- Closes an indoor spinning toy's hub and carries the upper bearing in line with the lower.
- Datum: the hub's top rim, heights negative downward; angles counter-clockwise from above.
- Hub mouth: radius 13.6 mm. Notches: 8 mm wide at −90° (charging socket), 6.2 mm at 174° (button), 1.7 mm at −131° for clocking.
- Three posts, radius 11.7 mm, at −42°, 52° and 198°, tops at −1.8 mm, for 1.2 × 4 mm screws with 2.3 × 1 mm heads.
- Ball bearing 4 × 2 mm, lower face at −4.4 mm. A still stem, up to 4.3 mm thick, enters above it.
- Motor: 7 mm across, 6.3 mm off the axis at −32°, rear end at −2.6 mm. Lift at most 0.2 mm; needs air.
- Circuit board: radius 13.3 mm, 0.8 mm thick, top at −2 mm, on ledges near radius 12.4 mm at −113°, −58°, −12°, 33°, 96° and 217°. A slot 7.6 mm wide runs from a round end about the axis out past the motor. Keep it down: a foam pad on the battery, 12 × 5 mm, 6.3 mm off the axis at 138° and long across that direction, presses it up.
- Nothing above the datum. 300,000 a year.

Bearing alignment comes first. The cover's edge, radius 13.57 mm, is a pilot in the 13.6 mm mouth, and three feet stand on the posts alone. The board below therefore cannot tilt it, unless it is over 0.95 mm thick. A key at −131° allows one position only.

The bearing is pressed into a 3.92 mm seat at the bottom of a deep boss, under a 4.9 mm well for the stem. The boss has a step 7 mm across at −2.4 mm. It overlaps the motor's rear rim by 0.7 mm and leaves the 0.2 mm of play.

PP, injection moulded, puts all this on one 1.1 mm plate:
- six small cones over the ledges keep the board down;
- tongues close the notches above socket and button;
- three slots, 4.6 × 1.2 mm, let air in over the motor;
- counterbores sink the screw heads flush.

The cones end at −2.15 mm, 0.15 mm below the board's top, with tips 0.3 mm across, so that they crush lightly. If they ended at −2 mm, they would only touch the board, and one 10% thin would lie 0.08 mm loose; as it is, they still crush by 0.07 mm on it. On a board 10% thick they crush by 0.23 mm, to tips 0.48 mm across. At about 30 N/mm² for PP that is 5 N each and 32 N in all, or 11 N for each screw, which is a light load.

A board 10% thick has its top at −1.92 mm. Over the board, the rib and the tongues end at −1.85 mm, 0.07 mm clear of it. If they ended at −1.95 mm, it could lift the cover off its posts and tilt the bearing.

The part in CadQuery (millimetres):

```python
"""Hub cover. Heights count from 39 mm below the hub's top rim, so the brief's datum is z = 39."""

import math
import cadquery as cq

ON_BASE = (True, True, False)
OUTWARD = (False, True, False)
WALL = 0.8
CLEAR_D = 1.35
RECESS_D = 2.4
FLOOR_Z = 20.4
HUB_TOP = 39
HUB_WAIST_R = 14.5
HUB_TOP_R = 14.35
ROOM_TOP_R = 13.6
SOCKET_AT, SOCKET_NOTCH_W = -90, 8
PANEL_AT, PANEL_NOTCH_W = 174, 6.2  # the notch for button and charge lamp
KEY_AT, KEY_W = -131, 1.7
POST_ANGLES = (-42, 52, 198)
POST_R = 11.7
POST_TOP = 37.2
LEDGE_ANGLES, LEDGE_R = (-113, -58, -12, 33, 96, 217), 12.4  # ribs that the board lies on
BEARING_W = 2
BEARING_SEAT = 3.92
BEARING_SHOULDER = 3.2
UPPER_BEARING_Z, COVER_BOSS_D, STEM_RECESS_D = 34.6, 5.4, 4.9
CORELESS_MOTOR_L = 16  # can length, without the front bearing's nose
MOTOR_AT, MOTOR_PLAY = -32, 0.2
BOARD_R = 13.3
BOARD_T = 0.8
BOARD_Z = 36.2
COVER_R, COVER_T, COVER_SEAT_Z = ROOM_TOP_R - 0.03, 1.1, 38  # its edge is the pilot that centres the upper bearing
COVER_FOOT_D, COVER_STEP_D, LIP_W = 4, 7, 5.6
VENTS, VENT_L, VENT_W, VENT_PITCH, VENT_R = 3, 4.6, 1.2, 2.2, 6.8  # over the motor
SILL_PLAY = 0.05  # under the cover's lip
BOARD_PLAY = 0.15  # under the cover's tongues and rib; it clears a board 10% thick
PIP_TIP_D, PIP_CRUSH = 0.3, 0.15  # the pips end this far below the board's top
CELL_AT = 138
CELL_R = 2.8
CELL_T = 7
TOP_PAD_L = 12


def level(z):
    return cq.Workplane("XY", origin=(0, 0, z))


def turned(angle, z=0):
    return level(z).transformed(rotate=(0, 0, angle))


def spots_at(radius, angles):
    return [(radius * math.cos(math.radians(angle)), radius * math.sin(math.radians(angle))) for angle in angles]


def turned_section(points):
    """A solid of revolution from (radius, height) points."""
    return cq.Workplane("XZ").polyline(points).close().revolve(360, (0, 0, 0), (0, 1, 0))


def make_hub_cover():
    under, board_top, seat, mouth = HUB_TOP - COVER_T, BOARD_Z + BOARD_T, UPPER_BEARING_Z, UPPER_BEARING_Z + BEARING_W
    step, boss = FLOOR_Z + CORELESS_MOTOR_L + MOTOR_PLAY, COVER_BOSS_D / 2
    screws = spots_at(POST_R, POST_ANGLES)
    cover = turned_section([(0, under), (COVER_R - 0.3, under), (COVER_R, under + 0.3), (COVER_R, HUB_TOP), (0, HUB_TOP)])

    # Tongues close the notches of socket and button, and a lip hides the board's edge; the key clocks the cover
    tongue_z = board_top + BOARD_PLAY
    tongue_ring = level(tongue_z).circle(HUB_TOP_R).circle(HUB_TOP_R - 1.4).extrude(HUB_TOP - tongue_z)
    for angle, width in ((SOCKET_AT, SOCKET_NOTCH_W), (PANEL_AT, PANEL_NOTCH_W)):
        tongue = turned(angle, tongue_z).box(HUB_WAIST_R, width - 0.1, HUB_TOP - tongue_z, centered=OUTWARD)
        cover = cover.union(tongue.intersect(tongue_ring))
    lip_z = BOARD_Z + SILL_PLAY
    lip_h = BOARD_T + BOARD_PLAY - SILL_PLAY  # up to the tongue
    lip = (
        turned(SOCKET_AT, lip_z)
        .center(0, (SOCKET_NOTCH_W - 0.1) / 2 - LIP_W)
        .box(HUB_WAIST_R, LIP_W, lip_h, centered=False)
        .intersect(level(lip_z).circle(HUB_TOP_R).circle(BOARD_R + 0.2).extrude(lip_h))
    )
    key = (
        turned(KEY_AT, under)
        .center(COVER_R - 0.5, 0)
        .box(HUB_TOP_R - COVER_R + 0.45, KEY_W - 0.15, COVER_T, centered=OUTWARD)
    )
    cover = cover.union(lip).union(key)

    # Three feet stand on the posts; pips that crush hold the board on its ledges, and a rib backs it over the battery's foam pad
    feet = (
        level(POST_TOP)
        .pushPoints(screws)
        .circle(COVER_FOOT_D / 2)
        .extrude(under - POST_TOP)
        .intersect(level(POST_TOP).circle(COVER_R - 0.35).extrude(under - POST_TOP))
    )
    pip = cq.Solid.makeCone(PIP_TIP_D / 2, 0.55, under - board_top + PIP_CRUSH)
    pips = (
        level(board_top - PIP_CRUSH)
        .pushPoints(spots_at(LEDGE_R + 0.2, LEDGE_ANGLES))
        .eachpoint(lambda loc: pip.moved(loc), useLocalCoordinates=True)
    )
    rib = (
        turned(CELL_AT, board_top + BOARD_PLAY)
        .center(CELL_R + CELL_T / 2, 0)
        .box(WALL, TOP_PAD_L, under - board_top, centered=ON_BASE)
    )
    cover = cover.union(feet).union(pips).union(rib)

    # The bearing lies deep, so that the still stem is long; the step of its boss holds the motor down
    cover = cover.union(turned_section([
        (0, seat - WALL), (boss - 0.5, seat - WALL), (boss - 0.03, seat - 0.3), (boss, step),
        (COVER_STEP_D / 2, step), (COVER_STEP_D / 2, under), (0, under),
    ]))
    cover = cover.cut(turned_section([
        (0, seat - WALL), (BEARING_SHOULDER / 2, seat - WALL), (BEARING_SHOULDER / 2, seat),
        (BEARING_SEAT / 2, seat), (BEARING_SEAT / 2, mouth - 0.1),
        (STEM_RECESS_D / 2, mouth + 0.6), (STEM_RECESS_D / 2 + 0.05, HUB_TOP), (0, HUB_TOP),
    ]))

    # The spin draws air in by these vents and along the motor
    vents = (
        turned(MOTOR_AT, under)
        .center(VENT_R, 0)
        .rarray(1, VENT_PITCH, 1, VENTS)
        .slot2D(VENT_L, VENT_W)
        .extrude(COVER_T)
    )
    return (
        cover.cut(vents)
        .copyWorkplane(level(HUB_TOP))
        .pushPoints(screws)
        .cboreHole(CLEAR_D, RECESS_D, HUB_TOP - COVER_SEAT_Z)
    )


result = make_hub_cover()
```
